At the right end of a vacuum nozzle's pedal shaft, a cam must push down the brush frame. Take x = 0 at the middle of the frame's ridge, which is 4.2 mm wide, positive outward.

The shaft is a 4 mm square steel bar that comes from the inside and ends at x = 0. It turns in a housing saddle, 8.9 mm wide and 1.6 mm thick, at x = −11.5; a rib face at x = +2.5 limits outward movement. The ridge's crest lies 4 mm behind the shaft axis and 12.5 mm below it, and goes down 6 mm. One pair of the bar's flats leans 43° rearward from vertical at the start and 8° at the end, when the cam must rest on a 14° slope just ahead of the crest. Expect 50 N, no grease, and 300,000 pieces a year.

Bar, saddle and ridge all meet in this piece, so it is one acetal moulding that slides on both plastic neighbours without grease.

The arm lies along the bar's flats. Its nose centre is 17 mm from the axis, with a 2 mm radius. At 43° the nose reaches 14.4 mm below the axis, and at 8° 18.8 mm, past the lowered crest and onto the slope that locks it. The arm narrows from 6.4 mm at the hub to 4 mm at the nose, and is 4 mm thick.

The hub runs 15 mm inward, through the saddle, so the plastic is the journal and the bar needs no bearing surface. Its square seat is blind: the floor at x = 0 sets how far the bar goes in. It grips by 0.08 mm over 8 mm, then opens slightly, with a lead-in at the mouth.

The mould draws along the hub and parts on the arm's back, so no seam crosses the nose.

The model, in FreeCAD:

```python
"""Cam, drawn upside down: the shaft's axis is y = z = 0, and the arm points along +z, which is down in use."""

import FreeCAD as App
import Part
from FreeCAD import Vector
from math import acos, atan, cos, radians, sin, tan

FINE = 0.6
BAR = 4
HUB_R = 4.3
HUB_L = 15
GRIP = 0.08  # interference of the square seat, 2% of the bar
ARM, ARM_ROOT, NOSE_R, ARM_T = 17, 3.5, 2, 4.2  # axis to nose centre, half the arm's width at the axis, nose radius, and the ridge's width; the arm is 0.2 thinner


def slope(degrees):
    return tan(radians(degrees))


def outline(x, less):
    """The cam's outline, drawn in by less: hub, straight flanks and round nose."""
    hub, nose = HUB_R + 0.2 - less, NOSE_R - less
    lean = atan((ARM_ROOT - NOSE_R) / ARM)
    # where the flanks meet the two arcs
    low = lean + acos((ARM_ROOT * cos(lean) - less) / hub)
    high = lean - acos((NOSE_R * cos(lean) - less) / nose)
    hub_y, hub_z = hub * cos(low), hub * sin(low)
    nose_y, nose_z = nose * cos(high), ARM + nose * sin(high)
    nose_right, nose_left = Vector(x, nose_y, nose_z), Vector(x, -nose_y, nose_z)
    hub_left, hub_right = Vector(x, -hub_y, hub_z), Vector(x, hub_y, hub_z)
    return Part.Wire([
        Part.Arc(nose_right, Vector(x, 0, ARM + nose), nose_left).toShape(),
        Part.LineSegment(nose_left, hub_left).toShape(),
        Part.Arc(hub_left, Vector(x, 0, -hub), hub_right).toShape(),
        Part.LineSegment(hub_right, nose_right).toShape(),
    ])


def lobe():
    thick = ARM_T - 0.2
    front = ARM_T / 2 - 0.1
    return Part.makeLoft(
        [outline(front, 0), outline(front - thick, thick * slope(FINE))], True, True
    )


def square(x, size):
    h = size / 2
    return Part.makePolygon([
        Vector(x, -h, -h),
        Vector(x, h, -h),
        Vector(x, h, h),
        Vector(x, -h, h),
        Vector(x, -h, -h),
    ])


def flare(size, x0, x1, draft):
    """A square pocket that widens by draft from x0 to x1."""
    wide = size + 2 * abs(x1 - x0) * slope(draft)
    return Part.makeLoft([square(x0, size), square(x1, wide)], True, True)


def square_seat(mouth):
    """A blind seat for the shaft, along x: it grips for two widths of the bar, then opens, and has a lead-in at its mouth."""
    size = BAR - GRIP
    grip = Part.makeBox(2 * BAR, size, size, Vector(-2 * BAR, -size / 2, -size / 2))
    return grip.fuse(flare(size, -2 * BAR, mouth, FINE)).fuse(
        flare(size, mouth + 1.5, mouth, 15)
    )


hub_start = 0.1 - ARM_T / 2
hub_length = HUB_L + hub_start
hub = Part.makeCone(
    HUB_R + 0.1,
    HUB_R + 0.1 - hub_length * slope(FINE),
    hub_length,
    Vector(hub_start, 0, 0),
    Vector(-1, 0, 0),
)

result = lobe().fuse(hub).cut(square_seat(-HUB_L))
Part.show(result)
```
